Below the deck of an operator's platform, the front of the steel frame is open. The right-hand bay needs closing, so that feet, tools and swept powder don't end up underneath.

- The opening is 1,042.5 mm wide and 395 mm high, between square tubes of 75 mm with outside corners rounded at 6 mm.
- No gap may stay open at its edges, and the frame is painted once it is in place.
- A kick of 200 N in the middle must not dent it or push it in by more than 3 mm.
- Nothing is mounted on it, and nothing passes through it.
- The front stays smooth, as it is mopped.
- 40 a year.

Mesh or a perforated sheet would let powder through and be hard to mop, so this is a plain, closed rectangle of DC01 steel. It measures 1,040.5 x 393 mm and stands 6 mm behind the tubes' front, where their rounded corners end and their flat sides begin.

A sheet of the opening's full size would have no play, so it wouldn't go into a welded frame that comes out even slightly small. This one is 2 mm smaller each way, and the weld fills the 1 mm left at each edge.

Thickness is the real choice. Welded along all its edges, a 2 mm sheet gives by about 0.0072 x 200 N x 395² / 153,800 N mm = 1.5 mm under the kick. That is half of what is allowed, so folds or a stiffener would only add work. Steel of 2 mm also takes a weld to the tubes without burning through easily.

The sheet is laser-cut and needs no bending. It has no holes.

The model, in CadQuery:

```python
"""Right infill."""

import cadquery as cq

SHEET = 2
DECK_X = (-1305, 1210)
DECK_SPLIT = 15
DECK_GAP = 2.5
RISE = 215
DECK_TUBE = 75
DECK_BASE_Z = 100
WELD_GAP = 1  # left at each edge, so that the sheet goes into the frame; the weld fills it

RIGHT_DECK = (DECK_SPLIT + DECK_GAP, DECK_X[1])
SOLE_TOP, DECK_TOP = DECK_BASE_Z + DECK_TUBE, 3 * RISE
UPRIGHT_H = DECK_TOP - DECK_TUBE - SOLE_TOP


def length_of(span):
    return span[1] - span[0]


width = length_of(RIGHT_DECK) - 2 * DECK_TUBE - 2 * WELD_GAP
height = UPRIGHT_H - 2 * WELD_GAP

result = cq.Workplane("XY", origin=(0, 0, WELD_GAP)).box(width, SHEET, height, centered=(True, False, False))
```
